The roll control surface of a model aeroplane's left wing fills an opening 266 mm long at the wing's trailing edge. The wing is flat below; its top rises in a straight line from 3 mm thick at the trailing edge to 12.8 at 56 mm forward. The surface hinges on two adhesive tapes, back to back, 45 mm forward of the trailing edge: one lies along the top skin, the other is folded into the gap and stuck to the faces of wing and surface, 7 mm deep. The surface swings 25° each way; the wing's own face there leans 15° away from it. A control horn is glued into the underside, 124.5 mm from the opening's inner end. Its foot is 16 × 12 × 1.2 mm, starts 7 mm behind the hinge and has a key 8 × 2 mm, 2 mm deeper. The servo can pull on it with 12 N, 25 mm below the hinge. The yearly number is 1,500.

A surface this far behind the balance point should weigh little, and a wedge of EPO bead foam at 60 g/l comes to about 5 g. It is steam-moulded as a piece of its own.

It follows the wing's section and is 263 mm long, which leaves 1.5 mm free at each end. At the hinge it is 10.9 mm thick. Its front face starts 0.5 mm behind the hinge line and leans back 15°. With the wing's face that makes a 30° V, so the surface can swing down 25° before the faces meet. The tape has a flat flank to stick to.

The horn's seat is 1.2 mm deep, with a slot for the key down to 3.3 mm. At least 4 mm of foam stays above the slot. The foot spreads the servo's 12 N over 16 × 12 mm, and its glue takes the pull along the skin. The key sets the horn in line and adds its glued sides; its 2 × 2 mm end alone would press on the foam with 3 MPa, several times what the foam bears.

The part in build123d (millimetres):

```python
"""Left aileron. x runs forward from the wing's trailing edge, z up from its flat underside, and y outward from the aeroplane's middle; the opening's inner end is at y = 235.5."""

import math
from functools import cache
from typing import NamedTuple
from build123d import *

GLUE = 0.1  # bond line
WING_X = 496
WING_Z = 119
CHORD = 192
KINK_Y = 500
WING = Pos(WING_X, 0, WING_Z)
EDGE_T = 3  # the least wall of moulded foam
NOSE_Z, KNEE, RAMP = 8.5, 124, (56, 12.8)
WING_BACK = [(94, 18), (133, 21), (169, 18)]
AILERON_X, AILERON_Y, AILERON_HORN_Y = 45, (237, KINK_Y), 360
RAMP_SLOPE = (RAMP[1] - EDGE_T) / RAMP[0]
AILERON_T = EDGE_T + RAMP_SLOPE * AILERON_X
HINGE_GAP = 0.5
HINGE_ROOT = 0.6
HINGE_BEVEL = 15
LAND = 7
SERVO_T = 12
ARM_R, ARM_T, HORN_H, HORN_L, HORN_W, HORN_BASE, HORN_KEY = 15, 2, 14, 16, 12, 1.2, 3.2
BALL_SEAT = 3
LINK_L = 17
ROD_IN = 7
LONG_ROD = 38


class Control(NamedTuple):
    """A control surface with its four-bar: servo arm, pushrod, horn."""
    name: str
    hinge: Vector  # on the hinge line, in the horn's plane
    ahead: Vector
    along: Vector  # the servo shaft's direction
    out: Vector  # toward the face that carries horn and servo
    thick: float  # at the hinge
    sunk: float  # from the hinge line to the servo's middle
    taper: float  # of the face under the horn
    throw: float
    rod: float  # its wire's length
    facing: int = 1  # -1: the servo's shaft is at its rear end

    def at(self, ahead=0.0, along=0.0, out=0.0):
        return self.hinge + self.ahead * ahead + self.along * along + self.out * out

    def section(self, along=0.0):
        """The plane across the hinge: x ahead, y out."""
        return Plane(self.at(along=along), self.ahead, self.ahead.cross(self.out))

    @property
    def horn(self):
        return self.section().location * Pos(-LAND, self.thick) * Rot(0, 0, self.taper)

    @property
    def horn_eye(self):
        return (self.horn * Pos(LAND, HORN_H)).position

    @property
    def arm_eye(self):
        drop = self.sunk + ARM_R - (self.horn_eye - self.hinge).dot(self.out)
        return self.horn_eye + self.ahead * math.sqrt((self.rod + 2 * (LINK_L - ROD_IN)) ** 2 - drop**2) + self.out * drop

    @property
    def shaft(self):
        return self.arm_eye - self.out * ARM_R

    @property
    def servo(self):
        return Plane(self.shaft, self.ahead * self.facing, self.along).location

    @property
    def arm(self):
        return Plane(self.shaft, self.out, self.along).location

    @property
    def eyes(self):
        """Horn and arm, each with x toward the other."""
        return [Plane(a, b - a, self.along).location for a, b in ((self.horn_eye, self.arm_eye), (self.arm_eye, self.horn_eye))]

    @property
    def balls(self):
        return [eye * Pos(0, 0, ARM_T / 2 + BALL_SEAT) for eye in self.eyes]

    @property
    def wire(self):
        return self.balls[0] * Pos(LINK_L - ROD_IN, 0, 0) * Rot(0, 90, 0)

    @property
    def leverage(self):
        return (self.horn_eye - self.hinge).length / ARM_R


FORE, LEFT, UP = Vector(1, 0, 0), Vector(0, 1, 0), Vector(0, 0, 1)
SIDES = {"right": -1, "left": 1}
AILERONS = {side: Control(f"{name} aileron", Vector(WING_X + AILERON_X, side * AILERON_HORN_Y, WING_Z + AILERON_T), FORE, LEFT * side, -UP,
                          AILERON_T, AILERON_T - SERVO_T / 2, 0, 25, LONG_ROD) for name, side in SIDES.items()}
LOW = (Align.CENTER, Align.CENTER, Align.MIN)


def side_view(y=0.0):
    """x forward, y up; it faces the right wing."""
    return Plane.XZ.offset(-y)


def outline(plane, points, radius=0.0):
    with BuildSketch(plane) as sketch:
        Polygon(*points, align=None)
        if radius:
            fillet(sketch.vertices(), radius)
    return sketch.sketch


def prism(sketch, way, depth, taper=0.0):
    with BuildPart() as part:
        extrude(sketch, amount=depth, dir=way, taper=taper)
    return part.part


def wing_section(y, rear=0, front=CHORD, share=1, rise=0, droop=0):
    """Flat below, with a straight ramp on top that carries the hinge tape."""
    def at(x, z):
        return Vector(rear + (front - rear) * x / CHORD, rise + z)

    ramp, *back = [at(x, EDGE_T + (z - EDGE_T) * share) for x, z in (RAMP, *WING_BACK)]
    nose, knee = at(CHORD, NOSE_Z * share), at(KNEE, -droop)
    with BuildSketch(side_view(y)) as sketch:
        with BuildLine():
            Polyline(knee, at(0, 0), at(0, EDGE_T), ramp)
            Spline(ramp, *back, nose, tangents=(ramp - at(0, EDGE_T), (0, -1)), tangent_scalars=(1, 0.8))
            Bezier(nose, at(CHORD, 2 * share), at(160, -droop), knee)
        make_face()
    return sketch.sketch


def flank(depth):
    """Half the width of the hinge's V, so far under the tape."""
    return HINGE_GAP + (depth - HINGE_ROOT) * math.tan(math.radians(HINGE_BEVEL))


def behind_hinge(control, start, end, side):
    """All behind one flank of the hinge's V, from start to end along it: side 1 is the fixed flank, -1 the moving one."""
    depth, reach = 22, 80
    points = [(side * HINGE_GAP, -2), (side * HINGE_GAP, HINGE_ROOT), (side * flank(depth), depth), (-reach, depth), (-reach, -2)]
    return prism(outline(control.section(start), points), control.along, end - start)


def horn_seat(control):
    with BuildPart() as seat:
        with Locations(control.horn * Pos(-HORN_L / 2, -HORN_BASE) * Rot(-90, 0, 0)):
            Box(HORN_L + 4 * GLUE, HORN_W + 2 * GLUE, 8, align=LOW)
            Box(HORN_L / 2 + 4 * GLUE, ARM_T + 4 * GLUE, 2 * (HORN_KEY - HORN_BASE + GLUE))
    return seat.part


@cache
def make_left_aileron():
    aileron = AILERONS[1]
    with BuildPart() as surface:
        extrude(wing_section(AILERON_Y[0]), amount=AILERON_Y[1] - AILERON_Y[0], dir=LEFT)
        add(WING.inverse() * behind_hinge(aileron, -200, 200, -1), mode=Mode.INTERSECT)
        add(WING.inverse() * horn_seat(aileron), mode=Mode.SUBTRACT)
    return surface.part


result = make_left_aileron()
```
